In a small two-finger gripper, one sliding piece turns a motor screw's rotation into the swing of both fingers.

Distances y run from the motor's front face along the screw.
- Screw M4 × 0.7, turning, ends at y = 18.
- Two 4 mm crank pins, one each side, stand square to the screw. They travel together from y = 25.7 (closed) to 34.4 (open), and move sideways between 5.0 and 5.8 mm from the axis.
- A guideway 12.2 mm wide and 10.3 mm high ends at y = 19. Beyond it the piece runs between link plates 10.48 mm apart, with fixed 4 mm pins at x = ±17, y = 30.
- The piece must not turn with the screw or touch the motor.
- Push and pull 200 N, 300 N at peak.
- No regular greasing.
- 100 a year.

A steel screw turns in this piece under load with little grease, so it is brass C360, milled from a block and tapped.

It is a T. The 12 mm wide tail runs in the guideway and keeps the piece from turning. The 21 mm wide head carries one cross slot for both pins. The slot is 4.1 mm wide, and at 16.6 mm long it leaves 0.5 mm beyond the pins at their widest. At 10.1 mm thick, the piece clears the link plates by 0.19 mm a side.

The tail reaches 22 mm back from the slot's centre. When closed, it stops 3.7 mm short of the motor. When open, 5.6 mm of screw is still engaged, or eight turns. That is the worst place for the thread: 300 N over about 34 mm² is 9 MPa, which brass bears easily. The thread is 15.6 mm deep, enough for the 14.3 mm of screw that enters when closed.

The part in FreeCAD (millimetres):

```python
"""Gripper slider. The origin is the middle of the cross slot, not the motor's face; y runs along the screw, and the tail points to -y, toward the motor."""

import math
import FreeCAD as App
import Part
from FreeCAD import Vector

PITCH = {2: 0.4, 2.5: 0.45, 3: 0.5, 4: 0.7, 5: 0.8, 6: 1, 8: 1.25}
PIN_D = 4
SLIDER_T = 10.1
SLIDER_W = 12
SLIDER_TAIL = 22
ALONG_Y = App.Placement(Vector(0, 0, 0), App.Rotation(Vector(1, 0, 0), -90))


def prism(points, z0, z1):
    """A third number at a corner is its radius."""
    corners = [Vector(p[0], p[1], z0) for p in points]
    wire = Part.makePolygon(corners + corners[:1])
    solid = Part.Face(wire).extrude(Vector(0, 0, z1 - z0))
    for x, y, size in (p for p in points if len(p) == 3):
        middle = Vector(x, y, (z0 + z1) / 2)
        edges = [e for e in solid.Edges if e.CenterOfMass.distanceToPoint(middle) < 1e-4]
        solid = solid.makeFillet(size, edges)
    return solid


def slot(w, h, z0, z1):
    r = h / 2
    x = w / 2 - r
    wire = Part.Wire([
        Part.LineSegment(Vector(-x, -r, z0), Vector(x, -r, z0)).toShape(),
        Part.Arc(Vector(x, -r, z0), Vector(x + r, 0, z0), Vector(x, r, z0)).toShape(),
        Part.LineSegment(Vector(x, r, z0), Vector(-x, r, z0)).toShape(),
        Part.Arc(Vector(-x, r, z0), Vector(-x - r, 0, z0), Vector(-x, -r, z0)).toShape(),
    ])
    return Part.Face(wire).extrude(Vector(0, 0, z1 - z0))


def boss(d, z0, z1):
    return Part.makeCylinder(d / 2, abs(z1 - z0), Vector(0, 0, min(z0, z1)))


def tapped(d, z0, z1):
    """Blind threads from z0 to z1; the tap drill runs three pitches further."""
    drill = round(d - PITCH[d] + 0.01, 1) if d > 3 else d - PITCH[d]
    return boss(d, z0, z1).fuse(boss(drill, z1, z1 + math.copysign(3 * PITCH[d], z1 - z0)))


half = [(SLIDER_W / 2, -SLIDER_TAIL, 1), (SLIDER_W / 2, -5), (10.5, -5, 2), (10.5, 5, 2)]
part = prism([(hand * p[0], *p[1:]) for hand in (1, -1) for p in half[::hand]], -SLIDER_T / 2, SLIDER_T / 2)
part = part.cut(slot(16.6, PIN_D + 0.1, -SLIDER_T / 2, SLIDER_T / 2))
part = part.cut(tapped(4, -SLIDER_TAIL, 15.6 - SLIDER_TAIL).transformed(ALONG_Y.toMatrix()))

result = part
Part.show(result)
```
